Pairs of 9 mm power leads run along the outside of a drone's frame and bay, twisted in most places and side by side, 10 mm apart at their centres, in one. They need holding against a flat aluminium wall 3 to 4 mm thick, at seven points a craft and 700 a year. Each point has one M4 thread in the wall, 18 mm to one side of the pair's middle, for a button-head screw 6 mm long. At the six points on the frame the wall ends 10 mm to the other side of the middle, with its edge rounded by 0.5 mm. At the one on the bay, where the leads run side by side, a 3 mm data lead passes through the clip over them, its middle 16.7 mm off the wall. The clips must not cut the soft silicone jackets under vibration, and they stay outdoors from -20 to +50 °C.

Side by side the two leads measure 19 mm across. The clip is therefore an arch 19.4 mm wide and 19.4 mm high inside, which takes them flat or twisted and locates them without squeezing the silicone. The data lead on the bay reaches 18.2 mm off the wall, so it passes under the crown with 1.2 mm to spare.

With one thread a point, the clip has one foot. It reaches 24 mm from the middle and has a 4.5 mm hole at 18 mm. On the bay the arch's other leg only rests on the wall and is kept there by the foot. On the frame that leg, 9.7 to 12.2 mm from the middle, hangs over the wall's edge, and the foot alone carries the arch. That is enough: a pull of 10 N at the arch's middle, some 25 times the weight of 100 mm of the pair, acts 14.2 mm from the edge of the screw's head and bends the 14 x 2.5 mm foot with 10 MPa, where printed PA12 bears over 40. Foot and arch are 2.5 mm thick, so the M4 x 6 screw still has 3.5 mm for the wall's thread. The clip is 14 mm wide, which spreads its hold along the jackets, and it stands 21.9 mm off the wall.

The arch's inner edges are rounded by 1 mm at both ends, because leads that shake in it would chafe on square ones. Between the rounds, 12 mm of the clip's width is left to bear on the jackets.

It is printed in PA12 powder: tough in frost, with no tool to pay for. The outside of the arch is round and its section constant, so there is no thin spot to break when the clip is pushed over the leads.

The model, in OpenSCAD:

```openscad
// Lead clip. Arches over a pair of power leads, and is held by one screw.

$fn = 96;

// a clip for two power leads
PAIR_R = 9.7;
P_CLIP_W = 14;
P_CLIP_T = 2.5;
P_CLIP_SCREW = 18;
P_CLIP_ROUND = 1;
CLEAR_4 = 4.5;  // clearance hole for an M4 screw

r = PAIR_R + P_CLIP_T;
foot = -P_CLIP_SCREW - 6;
foot_r = 1;  // at the foot's tip, and between the foot and the arch
eps = 0.01;

// The clip's side view, in (y, z)
module outline() {
    offset(r = -foot_r) offset(delta = foot_r) {
        // arch
        intersection() {
            translate([0, PAIR_R]) circle(r);
            translate([-r, 0]) square([2 * r, PAIR_R + r]);
        }
        translate([-r, 0]) square([2 * r, PAIR_R]);

        // foot
        hull() {
            translate([foot, 0]) square([r - foot, P_CLIP_T - foot_r]);
            translate([foot + foot_r, P_CLIP_T - foot_r]) circle(foot_r);
            translate([-r, 0]) square([2 * r, P_CLIP_T]);
        }
    }
}

// Half the opening's section across the clip, flared at both ends
module half_opening() {
    x = PAIR_R + P_CLIP_ROUND;
    y = P_CLIP_W / 2 - P_CLIP_ROUND;
    polygon(concat(
        [[0, -P_CLIP_W / 2 - eps], [x, -P_CLIP_W / 2 - eps]],
        [for (a = [-90 : 5 : 0]) [x - P_CLIP_ROUND * cos(a), -y + P_CLIP_ROUND * sin(a)]],
        [for (a = [0 : 5 : 90]) [x - P_CLIP_ROUND * cos(a), y + P_CLIP_ROUND * sin(a)]],
        [[x, P_CLIP_W / 2 + eps], [0, P_CLIP_W / 2 + eps]]
    ));
}

// the arch's inner edges are rounded, so that they don't chafe the leads
module opening() {
    translate([0, PAIR_R, 0]) {
        rotate_extrude() half_opening();
        rotate([90, 0, 0]) linear_extrude(PAIR_R + eps) {
            half_opening();
            mirror([1, 0]) half_opening();
        }
    }
}

difference() {
    rotate([90, 0, 90]) difference() {
        linear_extrude(P_CLIP_W, center = true) outline();
        opening();
    }
    translate([0, -P_CLIP_SCREW, -eps])
        cylinder(d = CLEAR_4, h = P_CLIP_T + 2 * eps);
}
```
